The base of a micro servo has to be closed after its wires are soldered. Take x from the output end and z up from the base.

- Body above: meets this part at z 4.4, outline 19.6 x 8.0 mm. Its tongue hangs to the base at the output end, 1.15 thick and 2.2 wide, but 1.6 wide over its outer 0.45.
- Lead: three 0.7 mm cores side by side, leaving downward behind the tongue; they must not pull out.
- Board: 11.3 x 6.8 x 0.4 mm from x 1.2, underside at z 4.2.
- Trimmer under the board at x 5.6, down to z 3.0; users turn it from outside with a 1.4 mm screwdriver.
- Motor: 6.0 mm across at x 15.75, back at z 1.3; two 0.35 mm leads leave its back toward the board.
- Band: PET, shrunk round the closed case from x 7.3 to 12.3; it holds this part to the body.
- Broad walls under about 1 mm don't fill on the maker's presses.
- Dry indoor use, low mass, 300,000 a year.

I make it a straight-pull ABS tray, parted at z 4.4, with floor and walls of 1.05 mm. Round the motor the walls thin to 0.92 mm at the sides and 0.77 mm at the end, but are under 1 mm only in strips up to 2.3 mm wide. Only 0.25 mm is left between floor and motor, less than a lead's thickness. So a groove 1.2 mm wide runs along the middle of the floor and leaves 0.4 mm of plastic. Two more grooves and thin bays in the sides save mass between ribs of full wall.

A 0.2 mm deep rebate supports the board's edge with 0.1 mm of room around it. The notch for the tongue ends 0.5 mm behind it, so the 0.7 mm cores are squeezed by 0.2 mm. Two lips narrow the notch's outer 0.4 mm and stop the tongue from bending away from the lead.

The trimmer is reached through a 1.6 mm hole, chamfered outside to guide the blade.

The part in CadQuery (millimetres):

```python
"""Bottom cap."""

import math
import cadquery as cq

CASE_L = 19.6
CASE_W = 8.0
MID = CASE_L / 2
JOINT = 4.4  # of body and bottom cap
CORNER, EDGE_R = 0.8, 0.3
DRAFT = 0.5
LEAN = math.tan(math.radians(DRAFT))
WALL = 1.05  # on these machines ABS fills less only in narrow strips
LOOSE = 0.1
LEAD_IN = 0.1
CENTRES = 4.0
PIN_CENTRES = 4.15
MOTOR_CENTRES = 3.55
OUT_X = 4.05
PIN_A_X = OUT_X + CENTRES
PIN_B_X = PIN_A_X + PIN_CENTRES
MOTOR_X = PIN_B_X + MOTOR_CENTRES
INNER_CORNER = 0.45
SKIN, BAY_W, BAY_PITCH, BAY_X, BAYS = 0.4, 1.1, 2.2, 2.05, 6  # thin bays in the sides, between ribs of the full wall
NOTCH_W, TONGUE_T, LEAD_GAP = 2.3, 1.15, 0.5  # the tongue closes the notch and squeezes the lead by a quarter
LIP_W, LIP_T = 0.3, 0.4  # the notch's lips keep the tongue from bending away
GROOVE_X, GROOVE_L, GROOVE_W, GROOVE_PITCH = 10.45, 15.6, 1.2, 2.3  # the floor is as thin in three grooves; the middle one takes the motor's leads
TRIM_HOLE_D = 1.6  # for a screwdriver to the potentiometer
MOTOR_D = 6.0
MOTOR_ROOM_D = MOTOR_D + LOOSE
BOARD_X, BOARD_X0, BOARD_X1, BOARD_W, BOARD_T, BOARD_R = 0.6, 0.6, 11.9, 6.8, 0.4, 0.5
BOARD_Z, BOARD_ROOM = JOINT - BOARD_T / 2, 0.1  # room on each side
POT_X = 5.0


def level(z, x=0.0):
    return cq.Workplane("XY", origin=(x, 0, z))


def underside(z, x=0.0):
    return cq.Workplane(cq.Plane(origin=(x, 0, z), xDir=(1, 0, 0), normal=(0, 0, -1)))


def rounded_rect(length, width, radius):
    return cq.Sketch().rect(length, width).vertices().fillet(radius)


def shell(end, inset=0.0):
    """The case's outline, drawn with its draft from the joint down to the height end."""
    outline = rounded_rect(CASE_L - 2 * inset, CASE_W - 2 * inset, INNER_CORNER if inset else CORNER)
    return underside(JOINT, MID).placeSketch(outline).extrude(JOINT - end, taper=DRAFT)


def bays(end):
    """The room of the thin bays in both sides, from the joint down to the height end."""
    return (
        underside(JOINT, BAY_X)
        .pushPoints([(i * BAY_PITCH, 0) for i in range(BAYS)])
        .rect(BAY_W, CASE_W - 2 * SKIN)
        .extrude(JOINT - end, taper=DRAFT)
    )


def tongue_bar(start, step, end, width):
    """A bar of T section from the joint down to the base: narrow between the lips, and wide from step to end."""
    side = [(start, width / 2 - LIP_W), (step, width / 2 - LIP_W), (step, width / 2), (end, width / 2)]
    return (
        underside(JOINT)
        .polyline([(x, -y) for x, y in side] + side[::-1])
        .close()
        .extrude(JOINT, taper=DRAFT)
    )


def board_rebate():
    outline = rounded_rect(BOARD_X1 - BOARD_X0 + 2 * BOARD_ROOM, BOARD_W + 2 * BOARD_ROOM, BOARD_R)
    return (
        level(BOARD_Z, BOARD_X + (BOARD_X0 + BOARD_X1) / 2)
        .placeSketch(outline)
        .extrude(BOARD_T + BOARD_ROOM)
    )


def cap_outside():
    return shell(0).faces("<Z").edges().fillet(EDGE_R)


outside, inside, rebate = cap_outside(), shell(WALL, WALL), board_rebate()
notch, thin = tongue_bar(-WALL, LIP_T, TONGUE_T + LEAD_GAP, NOTCH_W), bays(WALL)
motor_room = cq.Workplane(
    obj=cq.Solid.makeCone(
        MOTOR_ROOM_D / 2,
        MOTOR_ROOM_D / 2 + LEAN * (JOINT - WALL),
        JOINT - WALL,
        pnt=cq.Vector(MOTOR_X, 0, WALL),
    )
)
room = inside.union(thin).union(motor_room)
grooves = (
    level(WALL, GROOVE_X)
    .rarray(1, GROOVE_PITCH, 1, 3)
    .slot2D(GROOVE_L, GROOVE_W)
    .extrude(SKIN - WALL)
)
cap = outside.cut(room).cut(rebate).cut(notch).cut(grooves)
cap = (
    cap.copyWorkplane(underside(0, BOARD_X + POT_X))
    .pushPoints([(0, 0)])
    .cskHole(TRIM_HOLE_D, TRIM_HOLE_D + 2 * LEAD_IN, 90, depth=WALL)
)

result = cap
```
